Four compressed-air units must be reachable from outside a guarded robot cell while the guard stays closed behind them. The datum is the middle of the bay, at deck level on the wall's outer face. The wall section has a window 654 mm wide from 55 to 455 mm up, and side flanges 765.2 mm apart with M6 screws 25 mm in, 100 and 410 mm up; its top flange is 507 mm up. The deck has M6 threads 155 mm in, at ±280 mm. The units, 4 kg in all, take pairs of M6 screws at 264 and 296 mm up, at -165, -97, 1 and 131 mm across; they stand out up to 98 mm and span 112 to 400 mm up. Cables and hoses pass a bushed 30 mm hole at 260 mm across, 165 mm up. Nothing may reach more than 200 mm into the cell. Forty a year.

This is a box open to the outside, and also a piece of guard, so I fold it from one sheet of 1.9 mm DC01, laser cut and coated. It needs no tooling at 40 a year.

- **Depth:** the back stands 135 mm in. The longest unit then ends 35 mm behind the wall's outer face, out of the way of passing trucks.
- **Sides:** they are 765.2 mm over their outer faces, so they lie against the wall section's flanges and share its four screws.
- **Top:** folded forward at 488 mm, under the section's top flange and well above the tallest unit.
- **Foot:** folded backward into the cell, to 169 mm in. The deck itself closes the bottom, and the two foot screws stay out of reach from outside.

The ends of the folds are held back 5 mm, so the flanges do not collide at the corners. All holes are cut in the flat.

The model, in build123d:

```python
"""Air recess."""

import math
from functools import cache
from build123d import *

HALF = 900  # half the footprint
DECK_Z = 190
THIN = 1.9
POST = 85
MID_POST = 90
BAY = HALF - POST - MID_POST / 2
FIXING_Y = 25
SHORT = 510
MODULE_SCREW_Z = 100
MODULE_W = BAY - 1  # slides into its bay; the screws draw its flanges out to the posts
RECESS_W, RECESS_DEPTH, RECESS_H = MODULE_W - 2 * THIN, 135, 488
CLEAR = {3: 3.4, 4: 4.5, 5: 5.5, 6: 6.6, 8: 9, 10: 11, 12: 13.5, 16: 17.5}
X, Y, Z = Vector(1, 0, 0), Vector(0, 1, 0), Vector(0, 0, 1)
ON_FLOOR = (Align.CENTER, Align.CENTER, Align.MIN)


def spot(x=0, y=0, z=0, way=Z):
    """A place whose z axis points along way."""
    return Plane((x, y, z), x_dir=Y if abs(way.X) > 0.5 else X, z_dir=way).location


def outline(*corners, plane=Plane.XY):
    """A sketch through the corners (u, v) or (u, v, radius)."""
    points, ends = [Vector(*c[:2]) for c in corners], []
    for k, (corner, point) in enumerate(zip(corners, points)):
        radius = corner[2] if len(corner) > 2 else 0
        back, on = (points[k - 1] - point).normalized(), (points[(k + 1) % len(points)] - point).normalized()
        half = math.radians(back.get_angle(on)) / 2
        run = radius / math.tan(half)
        ends.append((point + back * run, point + (back + on).normalized() * (radius / math.sin(half) - radius) if radius else None, point + on * run))
    edges = []
    for (start, middle, end), following in zip(ends, ends[1:] + ends[:1]):
        edges += [Edge.make_three_point_arc(start, middle, end)] if middle else []
        edges += [Edge.make_line(end, following[0])] if (end - following[0]).length > 1e-6 else []
    face = Face(Wire(edges))
    return plane * (face if face.normal_at().Z > 0 else -face)


def level(z):
    return Plane.XY.offset(z)


def station(x):
    """The plane of y and z at that x."""
    return Plane.YZ.offset(x)


def strip(thickness, *corners, plane=Plane.XY):
    """The section of a folded sheet from the corners (u, v[, outer radius]) of its right-hand face."""
    points, right, left = [Vector(*c[:2]) for c in corners], [], []
    normals = [Z.cross((b - a).normalized()) * thickness for a, b in zip(points, points[1:])]
    for k, point in enumerate(points):
        near = normals[max(k - 1, 0):k + 1]
        outer = (corners[k][2] if len(corners[k]) > 2 else 2 * thickness) if len(near) == 2 else 0
        radii = (0, 0) if not outer else (outer, outer - thickness) if near[0].cross(near[1]).Z > 0 else (outer - thickness, outer)
        right.append((point.X, point.Y, radii[0]))
        left.append((*tuple(sum(near, point))[:2], radii[1]))
    return outline(*right, *left[::-1], plane=plane)


def pegs(places, d, height, mode=Mode.ADD):
    with Locations(*places):
        Cylinder(d / 2, height, align=ON_FLOOR, mode=mode)


def holes(places, d, depth, above=0):
    """Holes that go down the z axis of each place, and so far up it."""
    pegs([place * Pos(0, 0, -depth) for place in places], d, depth + above, Mode.SUBTRACT)


RECESS_FEET = [spot(x, RECESS_DEPTH + 20, THIN) for x in (-280, 280)]
AIR_UNITS = {"Air shut-off valve": -165, "Filter regulator": -97, "Soft-start valve": 1, "Valve manifold": 131}  # x on the recess wall
AIR_Z = 470
AIR_WAY = spot(260, RECESS_DEPTH, 165, Y)


def module_holes(pitch):
    return [spot(end * (MODULE_W / 2 - 2 * THIN), FIXING_Y, z, -X * end) for end in (-1, 1) for z in (MODULE_SCREW_Z, pitch - MODULE_SCREW_Z)]


def air_holes(name):
    return [spot(AIR_UNITS[name], RECESS_DEPTH, AIR_Z - DECK_Z + dz, Y) for dz in (-16, 16)]


@cache
def make_air_recess():
    """Part of the guard: its sides nest in the module, whose four screws hold them to the posts, and its foot is screwed to the deck."""
    half, back = RECESS_W / 2, RECESS_DEPTH
    with BuildPart() as recess:
        extrude(strip(THIN, (half, 4), (half, back), (-half, back), (-half, 4), plane=level(5)), RECESS_H - 10)
        extrude(strip(THIN, (back + 34, THIN), (back, THIN), (back, RECESS_H), (4, RECESS_H), plane=station(5 - half)), RECESS_W - 10)
        holes(RECESS_FEET + module_holes(SHORT) + [at for name in AIR_UNITS for at in air_holes(name)], CLEAR[6], THIN)
        holes([AIR_WAY], 30, THIN)  # for the valves' cables and the hoses to gripper and fixtures
    return recess.part


result = make_air_recess()
```
